This is the upright at each front corner of a baby crib. It joins the front side to the end panel and carries the base and a sliding bar. Heights are from its foot, depths from its front edge.

- Side rails, 20 x 28 mm, butt on its inner face at depth 14, heights 245 and 680. Each is held by a 7 x 70 countersunk screw that needs 45 mm in the rail.
- A bar fitting sits on the same face at depth 14, height 826, held by a 6 mm screw with a 12 mm head.
- A base bracket takes an M6 bolt at depth 34.5, height 245 or 425. The unused hole stays open and must not admit a 7 mm finger.
- End rails, 20 mm thick, butt at depth 45. Their 7 x 70 screws, at heights 267 and 848, need 40 mm in the rail. Press-in caps for 10 to 10.5 mm holes, with 10 mm shanks, cover the heads.
- The upper end rail's end reaches height 862.
- A 7 x 70 screw rises into the foot at depth 11, with 48 mm in the post.
- Load: 300 N down at the bar fitting or bracket.
- 40,000 a year, half for each side of the crib.

The load is small: 300 N on a 22 x 45 mm section is 0.3 MPa. It also bends the post, as the bracket's shelf reaches 35 mm off the inner face. At its tip the lever is 46 mm from the post's middle, and 13.8 N·m gives about 6 MPa where the holes leave 28 mm of the depth. Beech bears about 100 MPa. The screws set the sizes. At 22 mm thick, the post leaves 48 mm of each side screw in its rail. Across the 45 mm depth, a 10.5 mm bore sinks the end screws by 15 mm, which leaves 40 mm for the end rail and room for the cap's shank.

The post is beech, moulded as strip, sawn to 865 mm, then shaped and drilled on the router. Its edge and foot are bored in a jig, the foot with a 5 mm pilot 50 mm deep. It is painted white.

Holes through the thickness are alike on both faces, countersinks included, so one post serves left and right. The bracket holes are 6.5 mm and plain, which keeps the finger out. Crossing screws are 22 mm apart in height, with at least 13 mm of wood between their holes.

The top corners are rounded to 10 mm outside and 4 mm inside, and the long edges to 3 mm.

CAD program (CadQuery, mm):

```python
"""Front post. The origin is at the middle of its foot, with the front edge at y = -22.5.
Names ending in _Z are heights above the floor, which is 85 below the foot."""

import cadquery as cq

OUTSIDE_W = 660
EDGE_R = 3
POST_T, POST_W, POST_L = 22, 45, 865
POST_OUTER_R, POST_INNER_R = 10, 4  # corners of its top
POST_Y = (OUTSIDE_W - POST_W) / 2
FOOT_Z = 85
RAIL_T = 20
RAIL_INSET = 4
RAIL_Y = OUTSIDE_W / 2 - RAIL_INSET - RAIL_T / 2
LOWER_Z = 330
FRONT_Z = 765
END_SCREW_Z = 352
ARCH_SCREW_Z = 933
RUNNER_TIP_H = 22
RUNNER_SCREW_Y = 319
BASE_LIFT = 180  # the upper level over the lower
BASE_PLAY = 0.5
BASE_Y = RAIL_Y - RAIL_T - BASE_PLAY
CONFIRMAT_L = 70
CLEAR_D, SINK_D, PILOT_D, PILOT_ROOM = 7.2, 10.5, 5, 2
BORE_DEPTH = 15  # the end rails' screws sit this deep, under caps
LUG_SCREW_HEAD = 12
BOLT_CLEAR = 6.5  # the free level's holes stay open, and EN 716's finger of 7 cannot enter them
LUG_Z = 911
FOOT_PILOT = CONFIRMAT_L - RUNNER_TIP_H + PILOT_ROOM
FOOT_SCREW_Y = POST_Y - RUNNER_SCREW_Y
END_SCREWS = (END_SCREW_Z - FOOT_Z, ARCH_SCREW_Z - FOOT_Z)
POST_HOLES = [(POST_Y - BASE_Y, LOWER_Z + lift - FOOT_Z, BOLT_CLEAR, None) for lift in (0, BASE_LIFT)]
POST_HOLES += [(POST_Y - RAIL_Y, LOWER_Z - FOOT_Z, CLEAR_D, SINK_D)]
FRONT_POST_HOLES = POST_HOLES + [(POST_Y - RAIL_Y, FRONT_Z - FOOT_Z, CLEAR_D, SINK_D), (POST_Y - RAIL_Y, LUG_Z - FOOT_Z, BOLT_CLEAR, LUG_SCREW_HEAD)]

holes = FRONT_POST_HOLES

body = (
    cq.Workplane("XY")
    .box(POST_T, POST_W, POST_L, centered=(True, True, False))
    .edges("|X and >Z and <Y")
    .fillet(POST_OUTER_R)
    .edges("|X and >Z and >Y")
    .fillet(POST_INNER_R)
    .edges("(<X or >X) and (not <Z)")
    .fillet(EDGE_R)
)

right = cq.Workplane("YZ", origin=(POST_T / 2, 0, 0))
left = cq.Workplane("ZY", origin=(-POST_T / 2, 0, 0))
for y, z, d, sink in holes:
    if sink:
        body = body.copyWorkplane(right).pushPoints([(y, z)]).cskHole(d, sink, 90)
        body = body.copyWorkplane(left).pushPoints([(z, y)]).cskHole(d, sink, 90)
    else:
        body = body.copyWorkplane(right).pushPoints([(y, z)]).hole(d)

end_points = [(0, z) for z in END_SCREWS]
body = (
    body.copyWorkplane(cq.Workplane("XZ", origin=(0, -POST_W / 2, 0)))
    .pushPoints(end_points)
    .circle(SINK_D / 2)
    .cutBlind(-BORE_DEPTH)
    .copyWorkplane(cq.Workplane("XZ", origin=(0, BORE_DEPTH - POST_W / 2, 0)))
    .pushPoints(end_points)
    .cskHole(CLEAR_D, SINK_D, 90)
)

body = (
    body.copyWorkplane(cq.Workplane("XY"))
    .pushPoints([(0, FOOT_SCREW_Y)])
    .circle(PILOT_D / 2)
    .cutBlind(FOOT_PILOT)
)

result = body
```
